- Two of these sit on a ball screw's 12 mm journal, one on each side of a pair of bearings 16 mm wide. They pass the clamping force of a lock nut through the inner rings to the screw's shoulder.
- Distances from that shoulder: the journal's M12 x 1 thread begins at 22 mm and the journal ends at 36 mm. The lock nut is 8 mm long.
- The shoulder is 16 mm in diameter, and the screw's grooves take about 27 mm² out of its face.
- A rubber lip seal for a 17 mm shaft runs on each. It takes up the first 3.5 mm from the bearing's face.
- Turns at up to 3,000 rpm. Axial load from the drive: 2.2 kN at peak.
- Any tilt between its faces would bend the journal.
- 1,200 a year.

The lock nut must bear before it runs out of thread, and must still fit on the journal. So 16 + 2L has to exceed 22 and stay under 28 mm, which puts L between 3 and 6. The seal needs more than 3.5. A length of 5 mm meets all three.

The outside is 17 mm for the seal; at 3,000 rpm the lip sees 2.7 m/s. The bore is 12.03 mm, a close slide on the journal. Edges are broken by 0.3 mm so that the lip is not cut.

It is turned from C45 bar and hardened to at least 45 HRC, as the lip would wear a groove in soft steel. The outside is then plunge-ground to Ra 0.2 to 0.8 µm, because the spiral marks of turning would pump grease past the lip. Its faces are ground parallel because they decide whether the journal stays straight. The smallest contact is with the screw's shoulder, about 48 mm² without the chamfer and the grooves. There 2.2 kN gives about 46 MPa, little for this steel; the lock nut's clamping comes on top.

The model, in CadQuery:

```python
"""Collar."""

import cadquery as cq

COLLAR_L = 5
COLLAR_PLAY = 0.03
COLLAR_EDGE = 0.3


class Spindle:
    """Rolled ball screw with machined ends and flanged nut, and its bearings (bore, outside, width)."""
    fixed = (12, 28, 8)  # 7001
    collar_d = 17


spindle = Spindle

result = (
    cq.Workplane("XY")
    .circle(spindle.collar_d / 2)
    .circle((spindle.fixed[0] + COLLAR_PLAY) / 2)
    .extrude(COLLAR_L)
    .edges("%CIRCLE")
    .chamfer(COLLAR_EDGE)
)
```
